On a vibratory feeder, bowls of several kinds are exchanged on one standard seat. This part provides that seat and joins it to the spring-borne casting below. The casting's flat top is the datum.

- Bowl seat: flat, 13.5 mm above the datum, on a 161 mm spigot with a central M8 thread. The bowl's screw reaches 18.6 mm below the seat and pulls with 14 kN.
- The bowl's skirt, 162 mm in bore and 180 mm outside, hangs 6 mm below the seat and must not touch.
- Casting: central bore 30 mm, 8 mm deep; three M8 threads at 48 mm radius, 120 degrees apart, for M8x20 screws with 0.8 mm washers. Nothing may stand above the seat.
- A fixed shell, 172 mm across, ends 2 mm below the datum; keep falling parts out of it.
- Everything shakes at 100 Hz, so low mass counts. 200 a year.

All main faces are round about one axis, so the plate is turned from a slice of bar and only the screw holes are machined afterwards. Volume is about 0.31 litres: about 0.8 kg in 6061 aluminium, where steel would put 2.4 kg on the springs.

The 161 mm spigot stands 7 mm above the flange. The skirt hangs 6 mm, which leaves 1 mm of air, so the bowl rests on the seat alone. The flange is 180 mm across and overhangs the 172 mm shell by 4 mm.

Below, a 29.95 mm pilot, 6 mm high, centres the plate in the casting's bore. It also lengthens the central thread to 13.5 + 6 = 19.5 mm, enough for the screw's 18.6 mm.

The three M8 heads with washers are 8.8 mm high and sit in counterbores 9 mm deep, just under the seat. Beneath them 4.5 mm of metal remains, and each screw reaches 14.7 mm into the casting.

CAD program (FreeCAD, mm):

```python
"""Top plate."""

from math import cos, radians, sin

import FreeCAD as App
import Part
from FreeCAD import Vector

CLEAR = {3: 3.4, 4: 4.5, 5: 5.5, 6: 6.6, 8: 9}      # clearance holes
MOUTH = 0.4                                         # lead-in of a tapped hole
FLANGE_Z = 151.5
SEAT_Z = 165                # the bowl stands here; this and FLANGE_Z are heights above the table, but the plate is drawn with the datum at z = 0
PACK_ANGLES = (60, 180, 300)
PILOT_D = 30
PILOT_H = 6
PILOT_PLAY = 0.05
PLATE_SINK = 9
PLATE_SINK_D = 15
PLATE_SCREW_R = 48
FLANGE_D, FLANGE_T, SPIGOT_D, EDGE = 180, 6.5, 161, 0.5
PLATE_T = SEAT_Z - FLANGE_Z


def polar(r, angle):
    return r * cos(radians(angle)), r * sin(radians(angle))


PLATE_SCREWS = [polar(PLATE_SCREW_R, a) for a in PACK_ANGLES]

pilot = (PILOT_D - PILOT_PLAY) / 2
# half section in (x, z), with the tapped hole along the axis
section = [
    (8 / 2, -PILOT_H),
    (pilot - 2 * EDGE, -PILOT_H),
    (pilot, -PILOT_H + 2 * EDGE),
    (pilot, 0),
    (FLANGE_D / 2 - EDGE, 0),
    (FLANGE_D / 2, EDGE),
    (FLANGE_D / 2, FLANGE_T - EDGE),
    (FLANGE_D / 2 - EDGE, FLANGE_T),
    (SPIGOT_D / 2, FLANGE_T),
    (SPIGOT_D / 2, PLATE_T - 2 * EDGE),
    (SPIGOT_D / 2 - 2 * EDGE, PLATE_T),
    (8 / 2 + MOUTH, PLATE_T),
    (8 / 2, PLATE_T - MOUTH),
]
points = [Vector(x, 0, z) for x, z in section]
profile = Part.Face(Part.makePolygon(points + points[:1]))
plate = profile.revolve(Vector(0, 0, 0), Vector(0, 0, 1), 360)

for x, y in PLATE_SCREWS:
    hole = Part.makeCylinder(CLEAR[8] / 2, PLATE_T + 2, Vector(x, y, -1))
    sink = Part.makeCylinder(PLATE_SINK_D / 2, PLATE_SINK + 1, Vector(x, y, PLATE_T - PLATE_SINK))
    plate = plate.cut(hole.fuse(sink))

result = plate
Part.show(result)
```
